When a breaker truck leaves its test position, one lever in the cabinet must raise a safety shutter and also swing a latch that keeps the control plug in. It turns 42 degrees on a 13 mm shoulder 6 mm long; from that axis, a roller's pin starts 89.7 mm in front and 7.8 mm below and is pushed down with about 230 N, 46.5 mm inboard of the lever's middle, while two 8 mm pins on the shutter, 30 mm apart and 275.4 mm behind, rise from 105.7 mm below to 105.7 mm above. The latch rests on a 10 mm pin that must go from 68.4 mm in front and 187.9 mm above to 176.6 mm in front and 93.9 mm above; the shutter's face is 316 mm behind, a floor's flange hangs 254 mm above, and 600 levers are needed a year.

All three motions share one pivot and one angle, so a single flat plate joins them, and the pin under the plug's latch cannot get out of step with the shutter.

The finger is 19.5 mm wide, because the shutter's pins leave 30 × cos 21° - 8 = 20 mm between them at the ends of the swing. There a pin touches it 300 mm from the pivot, so it reaches 307 mm and still passes the shutter's face by 9 mm. A finger of the full 20 mm would have no play at the ends: cut only 0.1 mm too wide, it would bind between the pins half a degree early. At 19.5 mm it has 0.5 mm of play there. The plain lever at the shutter's other end has a 20 mm finger between like pins, so its designer is asked to narrow that to 19.5 mm too.

The roller's arm is 90 mm long and the latch's 200 mm, each with a 10 mm hole for a welded pin. A further 10 mm hole in the finger is not used here.

The roller's offset governs the thickness. It twists its arm with 230 N × 46.5 mm = 10.7 N m, and in a section of 28 × 5 mm that gives 10,700 / (0.295 × 28 × 5²) = 52 MPa of shear. When the arm has swung to 47° below level, 10.7 × sin 47° = 7.8 N m bends the plate with 6 × 7,800 / (28 × 5²) = 67 MPa, while 10.7 × cos 47° = 7.3 N m still twists it with 35 MPa. Together they count as √(67² + 3 × 35²) = 90 MPa, the same as the full twist alone with √3 × 52 = 90 MPa. That is modest for S235.

The plate is laser cut and reamed to 13.2 mm; on the 6 mm shoulder it keeps 1 mm of end play.

CAD program (OpenSCAD, mm):

```openscad
// Three-arm lever. The upper right shutter lever; its third arm works the plug latch.
// Drawn about its pivot, halfway through the swing: +x points back to the shutter, and +y points down.

$fn = 96;

LEVER_T = 5;
LEVER_L = 295;
LEVER_SWING = 42;
LEVER_SPRING_R = 110;
LEVER_BORE = 13.2;
ROLLER_R = 90;
ROLLER_START = 5;
FINGER_W = 19.5;  // the shutter's pins leave 20 at the ends of the swing
BAIL_ARM = [200, 110];

LEVER_TAIL = 180 - ROLLER_START - LEVER_SWING / 2;
angle = -BAIL_ARM[1] - LEVER_SWING / 2;

function polar(radius, angle) = radius * [cos(angle), sin(angle)];

module rect(us, vs, radius)
    offset(r = radius) offset(delta = -radius)
        translate([us[0], vs[0]])
            square([us[1] - us[0], vs[1] - vs[0]]);

module disc(diameter, centre = [0, 0])
    translate(centre) circle(d = diameter);

// A tapered arm from a hub of that radius at the origin to a round tip.
module lever(hub, tip, length, angle = 0)
    hull() {
        circle(r = hub);
        translate(polar(length, angle)) circle(r = tip);
    }

linear_extrude(height = LEVER_T, center = true)
    difference() {
        union() {
            lever(20, FINGER_W / 2, LEVER_L - 50);
            rect([0, LEVER_L + 12], [-FINGER_W / 2, FINGER_W / 2], 4);
            lever(20, 14, ROLLER_R, LEVER_TAIL);
            lever(20, 12, BAIL_ARM[0], angle);
        }
        disc(LEVER_BORE);
        disc(10, [LEVER_SPRING_R, 0]);
        disc(10, polar(ROLLER_R, LEVER_TAIL));
        disc(10, polar(BAIL_ARM[0], angle));
    }
```
